A thin-section ball bearing, 70 × 90 × 10 mm, sits on a trunnion in a robot's wrist. Its inner ring ends flush with the trunnion's front face, which is your datum, and something has to keep the ring from walking off. The ring's face is 70 mm inside and 76.4 mm outside; beyond that come the seal and the outer ring, which turn against it.

The trunnion's nose, 36 mm across, stands out through the middle. Six M3 screws on a 61 mm circle already pass through the trunnion into the wrist and can hold your part as well. A pulley hub turns 17 mm in front of the datum. With the wrist on its side, tool and wrist push along the axis with at most 290 N. Dry, indoor air. 40 a year.

A flat washer does the job, because ring and trunnion end in one plane. At 75 mm outside it covers 2.5 mm of the inner ring's 3.2 mm face all round and stays 0.7 mm inside the seal. The 38 mm hole clears the nose by 1 mm.

The six screws that fasten the trunnion also clamp the washer, through 3.4 mm holes, so it adds no fasteners. From hole edge to rim there are 5.3 mm of steel.

S235 sheet, 2 mm thick, is enough: 290 N shared by six screws is under 50 N each, with a lever of only a few millimetres. Washer and screw heads stand 5 mm high, well short of the pulley hub at 17 mm. The part is laser-cut complete, without machining, and zinc-plated.

CAD program (CadQuery, mm):

```python
"""Bearing retainer."""

import cadquery as cq

CLEARANCE = {3: 3.4}

outside, inside, thick = 75, 38, 2
pcd, count, start = 61, 6, 30

result = (
    cq.Workplane("XY")
    .circle(outside / 2)
    .circle(inside / 2)
    .extrude(thick)
    .faces(">Z")
    .workplane(origin=(0, 0, thick))
    .polarArray(pcd / 2, start, 360, count)
    .hole(CLEARANCE[3])
)
```
